In a prosthetic hand's gearbox, an idler gear swings in and out of mesh on a small arm, and this part is the gear's spindle. Heights are from the arm's gear side. The arm is 1.5 mm thick with a 2 mm hole. The gear above it is 3 mm wide with a 2.5 mm bore, and has a 0.6 mm deep recess on top for a spring of 3.5 mm outside diameter, which must be held at 2 mm length. The gearbox roof is at 4.9 mm. Roof and floor each have a slot 2.3 mm wide whose ends must stop the swing; the floor starts 1.6 mm below the datum and its slot is 2 mm deep; the roof is 1 mm thick and its slot goes right through. Gear forces reach 76 N sideways. The gearbox is greased, and 300 are needed a year.

All the features are round and on one axis, so the pin is turned in one chucking from free-cutting 303 stainless.

The body is 2.46 mm for the gear's bore and 4.4 mm long: 2.4 mm up to the floor of the gear's recess, plus 2 mm of spring. A 4.2 mm head, 0.4 mm thick, holds the spring down and stays 0.1 mm below the roof.

The tail is 2.03 mm, a press fit in the arm, with a chamfer to start it. It runs on 1.6 mm into the floor's slot, and a nose of the same diameter enters the roof's slot by 0.9 mm. Stopped at both ends, the pin isn't tipped by the gear. Supported there, 76 N bends it with about 38 N × 2.4 mm at the tail's shoulder, or 110 MPa.

CAD program (CadQuery, mm):

```python
"""Swing pin."""

import cadquery as cq

GEAR_W = 3
POCKET_Z = 6.5
FLANGE_Z = 7.5
END_PLAY = 0.1
ARM_T = 1.5
IDLER_BORE = 2.5
IDLER_TAIL = 2
IDLER_HEAD = 4.2
DRAG_L = 2
DRAG_SEAT = 0.6


def turned(*points):
    """A section of (radius, z) points, revolved about z."""
    return cq.Workplane("XZ").polyline(points).close().revolve(360, (0, 0), (0, 1))


PIN_NECK, PIN_HEAD, PIN_TOP, TAIL_R = GEAR_W - DRAG_SEAT + DRAG_L, POCKET_Z - ARM_T - 2 * END_PLAY, FLANGE_Z - ARM_T - 2 * END_PLAY, IDLER_TAIL / 2 + 0.015
SWING_PIN = [(TAIL_R - 0.2, -3.2), (TAIL_R, -2.9), (TAIL_R, 0), (IDLER_BORE / 2 - 0.02, 0), (IDLER_BORE / 2 - 0.02, PIN_NECK), (IDLER_HEAD / 2, PIN_NECK), (IDLER_HEAD / 2, PIN_HEAD),
             (TAIL_R, PIN_HEAD), (TAIL_R, PIN_TOP)]

pin = turned((0, SWING_PIN[0][1]), *SWING_PIN, (0, SWING_PIN[-1][1]))

result = pin
```
